This is the removable cover round the rear half of a robot's base; 200 a year. Datum: floor, robot's centre; y rearward.

It lies on a tray with sides at x ±208.8, back at y 233.8 and 45 degree corners that leave the back 259 mm wide, with a gap between x ±72. M4 nuts: z 92 at the sides (y 40, 130) and back (x ±95); z 211 at the sides (y 40). A front cover meets it at y 0, a cabinet at z 253. Behind y 135 a 1.5 mm rubber strip, stuck to the cabinet, hangs over this cover's outside down to z 243 and sheds what runs down. Ahead of y 135 a lidar needs z 224 to 253 open.

On the back: M14 sensors at x 0 and ±55, z 203; a contact block with M4 screws at x ±44 and studs at x ±22, z 170; a 26 mm high rubber bumper from z 100, its lead at x 90, z 113. A switch cup, 46 mm outside and 43 at its mouth, meets the left corner's middle at z 160.

Bumps average 100 N. Fog runs down it.

The tray backs the skirt behind the bumper, except at its gap, where the sheet may flex in a 100 N bump. I choose steel DC01 of 1.2 mm, laser cut and powder coated against the fog.

Four 45 degree bends make five faces that follow the tray. It opens toward the front, so it comes straight off rearward, once the rubber strip is lifted clear of its top edge. It hangs from z 80 to 252.5, half a millimetre short of the cabinet. Ahead of y 135 the sides stop at z 224, which keeps the lidar's view open; behind that they close the slot.

The eight fixing holes are 5.5 mm for M4, because four bends add up their scatter. The sensors get 14.5 mm holes. One window of 66 x 22 mm clears both studs and their nuts, and keeps steel away from live contacts. The hole at the switch is 44 mm, so the sheet laps 1 mm over the cup's rim and hides the joint.

The model, in OpenSCAD:

```openscad
/* Rear skirt. Closes the lidar slot behind y 135 */

$fn = 96;

WIDTH = 420;
CORNER = 80;
DEPTH = 470;
SKIN = 1.2;
SEAM = 0.5;
SKIRT_Z = 80;
SLOT_Z = 224;
DECK_Z = 253;
BUMPER_Z = 100;
BUMPER_H = 26;
SIDE_X = WIDTH / 2;
REAR_Y = DEPTH / 2;
POST_Y = 125;
SKIRT_SCREW_Z = 92;
DECK_SCREW_Z = 211;
SKIRT_SCREW_YS = [40, 130];
BUMPER_LEAD = [90, REAR_Y, BUMPER_Z + BUMPER_H / 2];
SWITCH_Z = 160;
CUP_D = 46;
CUP_WALL = 2;
CONTACT_Z = 170;
CONTACT_X = 22;
BLOCK_SCREW_X = 44;
REAR_SENSOR_Z = 203;
REAR_SONAR_X = 55;
SENSOR_HOLE = 14.5;
CLEAR_M4 = 4.5;
SKIN_HOLE = 5.5;  // for M4: takes up the scatter of folds and welds
REAR_CORNER = [CORNER / 2 - SIDE_X, REAR_Y - CORNER / 2];
eps = 0.1;

// Corners of a rectangle with cut corners, anticlockwise from the front left.
function octagon(w, d, corner) =
    let (x = w / 2, y = d / 2, c = corner)
    [[c - x, -y], [x - c, -y], [x, c - y], [x, y - c],
     [x - c, y], [c - x, y], [-x, y - c], [-x, c - y]];

// Bent sheet behind the outline, with an inside radius of one thickness.
module sheet() {
    rim = octagon(WIDTH, DEPTH, CORNER);
    intersection() {
        difference() {
            offset(r = 2 * SKIN) offset(delta = -2 * SKIN) polygon(rim);
            offset(r = SKIN) offset(delta = -2 * SKIN) polygon(rim);
        }
        translate([-WIDTH, SEAM / 2]) square([2 * WIDTH, DEPTH]);
    }
}

module hole(d, depth = 5) {
    cylinder(h = 2 * depth, d = d, center = true);
}

module side_holes(ys, z, d) {
    for (s = [-1, 1], y = ys)
        translate([s * SIDE_X, y, z]) rotate([0, 90, 0]) hole(d);
}

module rear_holes(xs, z, d) {
    for (x = xs)
        translate([x, REAR_Y, z]) rotate([90, 0, 0]) hole(d);
}

module rear_window(w, h, r, z, depth = 5) {
    translate([0, REAR_Y, z])
        rotate([90, 0, 0])
            linear_extrude(2 * depth, center = true)
                offset(r = r) square([w - 2 * r, h - 2 * r], center = true);
}

difference() {
    translate([0, 0, SKIRT_Z])
        linear_extrude(DECK_Z - SEAM - SKIRT_Z) sheet();

    // lidar slot
    translate([-WIDTH, 0, SLOT_Z])
        cube([2 * WIDTH, POST_Y + 10, DECK_Z - SLOT_Z + eps]);

    // screws into the chassis tray and the deck
    side_holes(SKIRT_SCREW_YS, SKIRT_SCREW_Z, SKIN_HOLE);
    rear_holes([-95, 95], SKIRT_SCREW_Z, SKIN_HOLE);
    side_holes([SKIRT_SCREW_YS[0]], DECK_SCREW_Z, SKIN_HOLE);

    // contact block
    rear_holes([-BLOCK_SCREW_X, BLOCK_SCREW_X], CONTACT_Z, CLEAR_M4);
    rear_window(2 * CONTACT_X + 22, 22, 4, CONTACT_Z);

    // switch cup
    translate([REAR_CORNER[0], REAR_CORNER[1], SWITCH_Z])
        rotate([90, 0, 45]) hole(CUP_D - CUP_WALL);

    // sonars and dock receiver
    rear_holes([-REAR_SONAR_X, 0, REAR_SONAR_X], REAR_SENSOR_Z, SENSOR_HOLE);

    // bumper lead
    translate(BUMPER_LEAD) rotate([90, 0, 0]) hole(12);
}
```
